In a robot's hollow forearm drive, this shaft joins a frameless motor to a strain wave reducer at up to 3,000 rpm and 3.2 N m, while a tube 28 mm across passes through it with the wrist's cables. Measured back from the reducer's input face, which has a 54 mm spigot and three M4 threads on a 45 mm circle, it carries the rotor (36 mm bore) from 18.5 to 43.5 mm, a ball bearing (35 mm bore) from 52.5 to 59.5 mm, a brake disc (35 mm) from 64.5 to 80.5 mm and an encoder ring (35 mm) from 90.5 to 100.5 mm. All of them go on from the rear and are bonded to the shaft, and 20 shafts are needed a year.

The cable tube sets the inside: a 30 mm bore leaves 1 mm all round it. Beneath the 35 mm seats that leaves a wall of 2.5 mm, which is ample, since 3.2 N m gives under 1 MPa of shear. C45 is turned, so that the seats run true with each other.

Diameters grow from rear to front, so each part slides over the seats behind its own: 34.98 mm for encoder, brake and bearing, then 35.96 mm for the rotor. A shoulder at 18.5 mm stops the rotor.

The front flange is 60 mm across. Its recess, 54 mm wide and 3 mm deep, centres the shaft on the reducer's spigot, and three clearance holes for M4 pass through a 6 mm web. The neck behind it is 37.5 mm, which just leaves room for the screw heads. The tail ends at 102.5 mm, 2 mm past the encoder ring.

CAD program (build123d, mm):

```python
"""Roll shaft. Hollow; centred on the reducer's input and screwed to it. The reducer's input face lies at z = -39.5, and the rear is toward -z."""

import math
from collections import namedtuple
from build123d import *

CLEAR = {3: 3.4, 4: 4.5, 5: 5.5, 6: 6.6, 8: 9, 10: 11, 12: 13.5, 16: 17.5, 20: 22}  # clearance hole of each thread
SLIP = 0.04  # play of a spigot in its seat, taken off the spigot
LEAD = 0.5  # lead-in chamfer
Wave = namedtuple("Wave", "size od flange pcd m body depth out_z tail bore shaft out_d out_pcd out_m in_d in_pcd in_m ratio rated grams")
WAVE_32 = Wave(32, 147, 11, 132, 5, 115, 32.5, 25, 39.5, 36, 44, 97, 72, 5, 54, 45, 4, 50, 76, (3060, 900, 400))
ROLL_ROTOR = (36, 48)
ROLL_STACK = (-83, -58)
ROLL_BEARING = (35, 47, 7)
ROLL_END = -104
ROLL_BRAKE = (86, 24)
ROLL_ENCODER = (50, 12)
ROLL_SHAFT_BORE = 30
DOWN = (Align.CENTER, Align.CENTER, Align.MAX)


def level(z):
    return Pos(0, 0, z)


def polar(radius, angle):
    return radius * math.cos(math.radians(angle)), radius * math.sin(math.radians(angle))


def ring(pcd, count, start=0):
    return [polar(pcd / 2, start + 360 * k / count) for k in range(count)]


def holes(at, spots, d, depth):
    """Round holes that go depth into the face at."""
    with Locations(at), Locations(*spots):
        Cylinder(d / 2, depth, align=DOWN, mode=Mode.SUBTRACT)


def turn(profile):
    """Revolves corners (diameter, z) about z; a third number chamfers that corner."""
    points = []
    for before, corner, after in zip(profile[-1:] + profile[:-1], profile, profile[1:] + profile[:1]):
        here = Vector(corner[0] / 2, corner[1])
        points += [here + (Vector(p[0] / 2, p[1]) - here).normalized() * corner[2] for p in (before, after)] if len(corner) > 2 else [here]
    with BuildSketch(Plane.XZ) as outline:
        with BuildLine():
            Polyline(*points, close=True)
        make_face()
    revolve(outline.sketch, Axis.Z)


ROLL_TAIL = ROLL_END - ROLL_BRAKE[1] - ROLL_ENCODER[1] - 2

w, (low, high), d, rotor = WAVE_32, ROLL_STACK, ROLL_BEARING[0] - 0.02, ROLL_ROTOR[0] - SLIP
with BuildPart() as shaft:
    turn([(w.in_d, -w.tail + 3, 0.3), (w.in_d, -w.tail), (ROLL_SHAFT_BORE, -w.tail, LEAD), (ROLL_SHAFT_BORE, ROLL_TAIL, LEAD), (d, ROLL_TAIL, LEAD), (d, low - 9),
          (rotor, low - 7), (rotor, high), (rotor + 1.5, high), (rotor + 1.5, -w.tail - 6), (w.in_d + 6, -w.tail - 6, LEAD), (w.in_d + 6, -w.tail + 3, LEAD)])
    holes(level(-w.tail), ring(w.in_pcd, 3), CLEAR[w.in_m], 6)

result = shaft.part
```
